In a motor's holding brake, this disc turns with the shaft until springs clamp it between two steel faces.

Datum: the disc's axis and one of its faces.

- Clamping force 137 N; holding torque at least 1.3 N m, dry.
- Steel hub inside: twelve splines, 26 mm at the root, 29 at the tip, 3.2 wide. The disc must slide on it, with under 1° of play, and be easy to mesh by hand.
- Fixed plate on one side, bore 30. Armature on the other, bore 16.5, 3.8 thick.
- Three spacers, 5 mm across, on a 41.5 circle set the fixed plate 7.95 from the magnet's face. With disc and armature between them, 0.15 ± 0.04 must stay free; spacers and armature take ± 0.02 of that.
- Turns freely at up to 6000 r/min.
- 50,000 a year.

The thickness follows from the gap: 7.95 − 3.8 − 0.15 = 4 mm. Pressing alone does not hold the ± 0.02 that remains for this part, so the blank is pressed 0.2 mm over on each side and then faced.

The material is a phenolic lining, hot-pressed from a weighed charge together with its splines. The disc is 36 mm across, which leaves 0.25 mm to the spacers. The rubbing ring runs from 30.5 to 36 mm, with a mean radius of 16.6 mm. With a friction of 0.35, two faces hold 2 × 0.35 × 137 × 0.0166 = 1.6 N m. The pressure is 137 / 287 = 0.5 MPa.

The splines have 0.12 mm of play on each flank, less toward one face through 0.5° of draft. That is about 0.7° at the shaft. A funnel 0.8 mm deep in both faces guides the hub's teeth in.

The model, in FreeCAD:

```python
"""Friction disc. Faced on both sides: its thickness goes into the air gap."""

import math

import FreeCAD as App
import Part
from FreeCAD import Vector

DISC_T, DISC_D, DISC_STOCK, FUNNEL_D, FUNNEL_DEPTH = 4, 36, 0.2, 30.5, 0.8
SPLINES, SPLINE_ROOT, SPLINE_TIP, SPLINE_W, SPLINE_PLAY, SPLINE_DRAFT = 12, 26, 29, 3.2, 0.12, 0.5  # about 0.7 degree of play on the hub
COVER_DRAFT = 1


def spline_section(play, inset, z):
    """The outline of one spline on +x at height z, drawn in by the inset."""
    grow = play - inset
    x0 = SPLINE_TIP / 2 - 4 - grow
    x1 = SPLINE_TIP / 2 + grow
    y = SPLINE_W / 2 + grow
    r = 0.6 - inset
    k = r * (1 - math.sqrt(0.5))
    a, b, c = Vector(x0, -y, z), Vector(x1 - r, -y, z), Vector(x1, -y + r, z)
    d, e, f = Vector(x1, y - r, z), Vector(x1 - r, y, z), Vector(x0, y, z)
    return Part.Wire([
        Part.LineSegment(a, b).toShape(),
        Part.Arc(b, Vector(x1 - k, -y + k, z), c).toShape(),
        Part.LineSegment(c, d).toShape(),
        Part.Arc(d, Vector(x1 - k, y - k, z), e).toShape(),
        Part.LineSegment(e, f).toShape(),
        Part.LineSegment(f, a).toShape(),
    ])


def spline(z, height, angle, play=0):
    """The splined core, drawn up from z and narrowing by the draft angle."""
    inset = height * math.tan(math.radians(angle))
    radius = SPLINE_ROOT / 2 + play
    core = Part.makeCone(radius, radius - inset, height, Vector(0, 0, z))
    tooth = Part.makeLoft([spline_section(play, 0, z), spline_section(play, inset, z + height)], True, True)
    teeth = [tooth.rotated(Vector(0, 0, 0), Vector(0, 0, 1), i * 360 / SPLINES) for i in range(SPLINES)]
    return core.multiFuse(teeth).removeSplitter()


def disc_funnel(face, way):
    """The lead-in of the splines, from a face of the friction disc."""
    return Part.makeCone(FUNNEL_D / 2, SPLINE_ROOT / 2, FUNNEL_DEPTH, Vector(0, 0, face), Vector(0, 0, way))


def friction_blank():
    # a phenolic brake lining with a friction of 0.35 at least on dry steel, pressed like bakelite
    height = DISC_T + 2 * DISC_STOCK
    top_radius = DISC_D / 2 - height * math.tan(math.radians(COVER_DRAFT))
    blank = Part.makeCone(DISC_D / 2, top_radius, height, Vector(0, 0, -DISC_STOCK))
    return blank.cut(spline(-DISC_STOCK, height, SPLINE_DRAFT, SPLINE_PLAY))


disc = friction_blank().common(Part.makeCylinder(DISC_D, DISC_T))
disc = disc.cut(disc_funnel(0, 1)).cut(disc_funnel(DISC_T, -1))

result = disc.removeSplitter()
Part.show(result)
```
